Work of up to 5 kg lies on a fixed table inside a laser engraver. The table also has an opening in which a sprung jaw clamps small blocks.

Datum: the table's middle; x to the right, y to the rear.

- It stands on four posts with M4 threads, at x = ±150, y = ±111.
- The laser reaches x = ±153 and y = -108 to 96.5. Work there needs support.
- A loose vented plate, 320 x 236 and 1.5 thick, lies on the table and bridges the window. It is lifted off to use the jaw.
- Room between neighbours: x = ±165, y = -136 to 126.
- The jaw is 196 wide and 10 thick. Its front face moves from y = -60 (shut) to y = 0 (open), just below the table's top.
- A finger must get in front of the shut jaw, at its middle, to push it back.
- Two angles that guide the jaw are joined to the underside, at y = -60 and y = 42, each 200 long. They are of the same 2 mm sheet, 22 wide under the table and 16 deep. The front one is notched at its middle for the finger, which leaves 8 of its width and the lowest 6 of its depth.
- Smoke, hot sparks, and the beam itself at times.
- 1,200 a year.

The laser will sometimes hit the table, so I leave it bare: aluminium reflects most of this light, spreads the heat and doesn't rust. 5052-H32 also welds well, which the two angles need. The piece is a flat laser cutting of 2 mm sheet, 320 x 236, and covers the laser's whole reach but for the window, which the vented plate bridges.

The window is 200 x 70: 60 of opening plus the jaw's 10, with 2 mm of play at each end of the jaw. A notch 22 wide reaches 14 ahead of its front edge for the finger.

The front strip is the weakest, 44 mm wide at the notch. With all 50 N at its middle and 300 mm between posts, the moment is 50 x 300/4 = 3,750 N·mm and the stress 3,750/(44 x 2²/6) = 128 MPa. That is below the yield of about 190 as bought, but above the 90 or so that is left beside a weld, so the strip needs the front angle's help. Together with what the notch leaves of that angle, its second moment of area is about 2,140 mm⁴ and its lowest edge lies 15.3 mm below the neutral axis: 3,750 x 15.3/2,140 = 27 MPa, which the welded sheet bears. Sag needs the angles too: even under a spread load the sheet alone would give about 2.5 mm, so it relies on the angles beneath as ribs.

CAD program (OpenSCAD, mm):

```openscad
// Bed.

$fn = 96;

STEEL = 2;
BED = [320, 236];
BED_HOLES = [for (x = [-150, 150], y = [-111, 111]) [x, y]];
VICE_W = 200;
VICE_Y = [-60, 10];
FINGER = [22, 14];
CLEAR = 4.5;  // clearance holes

module rect(size, centre = [0, 0], r = 0) {
    translate(centre)
        offset(r = r)
            square([size[0] - 2 * r, size[1] - 2 * r], center = true);
}

module span(x0, x1, y0, y1, r = 0) {
    rect([x1 - x0, y1 - y0], [(x0 + x1) / 2, (y0 + y1) / 2], r);
}

module holes(d, centres) {
    for (centre = centres)
        translate(centre)
            circle(d = d);
}

module bed() {
    linear_extrude(STEEL)
        difference() {
            rect(BED, r = 4);
            span(-VICE_W / 2, VICE_W / 2, VICE_Y[0], VICE_Y[1], 1.5);
            rect([FINGER[0], 2 * FINGER[1]], [0, VICE_Y[0]], 4);
            holes(CLEAR, BED_HOLES);
        }
}

bed();
```
